A small gear passes the motion from a toy robot's chest gear to its neck gear, dry, at about 139 rpm and with less than 0.3 N on a tooth. Its axis is a fixed 2 mm steel pin, with the 37-tooth ABS chest gear 23.5 mm away and the 23-tooth ABS neck gear 16.5 mm away, both of module 1 and 2.9 mm thick; measured forward from the backs of those gears, the pin's head lies 0.15 mm behind and a hood 3.3 mm ahead. It turns in a round pocket that narrows forward to 12.4 mm across, and 100,000 are needed a year.

Both distances give the same count: 2 x 23.5 - 37 = 10 and 2 x 16.5 - 23 = 10 teeth.

It is the fastest of the gears here, runs without grease on steel and meshes with ABS on both sides. Acetal suits that, because it slides well dry and differs from its mates. It is moulded.

The width is 2.9 mm, as in the gears beside it, which leaves 0.15 mm to the pin's head and 0.4 mm to the hood. The bore is 2.16 mm, for a free fit on the pin. With so few teeth, the roots are drawn narrower than the flanks above them, to let the mating tips pass. Each tooth is also 0.15 mm thinner than nominal, for backlash. The tips measure 11.9 mm across, so they clear the pocket by 0.25 mm where it is narrowest. No hub is needed.

CAD program (FreeCAD, mm):

```python
"""Idler gear."""

import math
import FreeCAD as App
import Part
from FreeCAD import Vector

AXLE_D = 2


def polar(centre, radius, angle):
    return Vector(centre[0] + radius * math.cos(math.radians(angle)), centre[1] + radius * math.sin(math.radians(angle)), 0)


IDLER_T = 10
SHOW_M = 1
SHOW_LASH = 0.15
SHOW_T = 2.9


def gear_outline(module, teeth, lash):
    """20 degree involute teeth, each thinner by lash; one points along +x."""
    pitch = module * teeth / 2
    base, root, tip = pitch * math.cos(math.radians(20)), pitch - 1.25 * module, pitch + 0.95 * module
    involute = lambda r: math.tan(math.acos(base / r)) - math.acos(base / r)
    half = lambda r: math.degrees((math.pi * module / 2 - lash) / (2 * pitch) + involute(pitch) - involute(r))
    low = max(base, root + 0.25 * module)
    flank = [(root, half(low) * (0.9 if teeth < 14 else 1)), *((r, half(r)) for r in (low, (low + tip) / 2, tip))]
    edges = []
    for k in range(teeth):
        up, down = ([polar((0, 0), r, 360 * k / teeth + way * a) for r, a in flank] for way in (-1, 1))
        following = polar((0, 0), root, 360 * (k + 1) / teeth - flank[0][1])
        edges += [
            Part.LineSegment(up[0], up[1]).toShape(),
            Part.Arc(up[1], up[2], up[3]).toShape(),
            Part.LineSegment(up[3], down[3]).toShape(),
            Part.Arc(down[3], down[2], down[1]).toShape(),
            Part.LineSegment(down[1], down[0]).toShape(),
            Part.LineSegment(down[0], following).toShape(),
        ]
    return Part.Face(Part.Wire(edges))


gear = gear_outline(SHOW_M, IDLER_T, SHOW_LASH).extrude(Vector(0, 0, SHOW_T))
gear = gear.cut(Part.makeCylinder(AXLE_D / 2 + 0.08, SHOW_T))

result = gear
Part.show(result)
```
